- The part is an upright wall of a speaker cabinet that travels in vans and gets sat on.
- Measure from the middle of its inner face: x up, y to the front, z outward.
- Above and below, corner blocks begin at x = ±182.5. They are flush with z = 0 and z = 15 and 259 deep, with a slot 5.2 wide and 12.5 deep centred on z = 7.5.
- A baffle 15 thick enters the wall between y = 95 and 110, as far as z = 4.5, over x = ±164.5.
- A cleat for the rear panel is glued inside, centred on y = -99.5. Its two 4 mm screws, at x = ±72.5, reach z = 10.
- A stretched covering goes over the outside and round both rims.
- Load: about 500 N downward, half a sitter's weight.
- Quantity: 10,000 a year.

Plywood, 15 mm thick, fills the space between the blocks' faces. The load is small for it: 500 N over 259 x 15 mm is 0.13 MPa. What matters is the joints.

A router cuts a tenon at each end, 12 long and 5 thick, from z = 5 to 10. Measuring it from the inner face keeps the inside flush when the board's thickness varies; the difference is sanded off outside, before covering.

The baffle's groove is 15.4 wide, for glue on both faces, and 5 deep, so two thirds of the board remains behind it. Two pilots of 3 mm, 11 deep, take the cleat's screws and stop 4 mm short of the outer face.

The covering has to bend round the rims, so their outer edges have a 10 mm radius and their inner edges 2 mm.

CAD program (CadQuery, mm):

```python
"""Side panel."""

import cadquery as cq

HEIGHT = 430
WALL = 15
DEPTH, VINYL = 260, 0.5
RIM_R, EASE_R = 10, 2  # outer and inner edge of each rim, in the wood
BLOCK, TENON_T, TENON_L = 32, 5, 12  # a grooved moulding makes each round corner, and the walls are tenoned into it
GLUE_LINE = 0.2
GROOVE_DEPTH = 5  # for the baffle
BOX_H = HEIGHT - 2 * VINYL
BOX_D = DEPTH - 2 * VINYL
SIDE_LENGTH = BOX_H - 2 * BLOCK
REAR_SET_IN = 5  # plates and screw heads stay inside the rim
REAR_T = 12
PITCH_Z = 145
CLEAT = 25
CLEAT_Y = REAR_SET_IN + REAR_T + 2 * VINYL
CLEAT_MID_Y = CLEAT_Y + CLEAT / 2 - DEPTH / 2
PILOT_D = 3
WALL_PILOT = 11
BAFFLE_T = 15
BAFFLE_FRONT = 240
GROOVE_Y = BAFFLE_FRONT - BAFFLE_T / 2 - DEPTH / 2
length = SIDE_LENGTH
screw_pitch = PITCH_Z

wall = (
    cq.Workplane("XY")
    .box(length + 2 * TENON_L, BOX_D, WALL, centered=(True, True, False))
    .edges("|X and >Z")
    .fillet(RIM_R)
    .edges("|X and <Z")
    .fillet(EASE_R)
)
shoulders = (
    cq.Workplane("XZ")
    .center(0, WALL / 2)
    .rarray(length + TENON_L, WALL, 2, 2)
    .rect(TENON_L, WALL - TENON_T)
    .extrude(DEPTH / 2, both=True)
)
groove = (
    cq.Workplane("XY")
    .center(0, GROOVE_Y)
    .rect(length, BAFFLE_T + 2 * GLUE_LINE)
    .extrude(GROOVE_DEPTH)
)
pilots = (
    cq.Workplane("XY")
    .center(0, CLEAT_MID_Y)
    .rarray(screw_pitch, 1, 2, 1)
    .circle(PILOT_D / 2)
    .extrude(WALL_PILOT)
)

result = wall.cut(shoulders).cut(groove).cut(pilots)
```
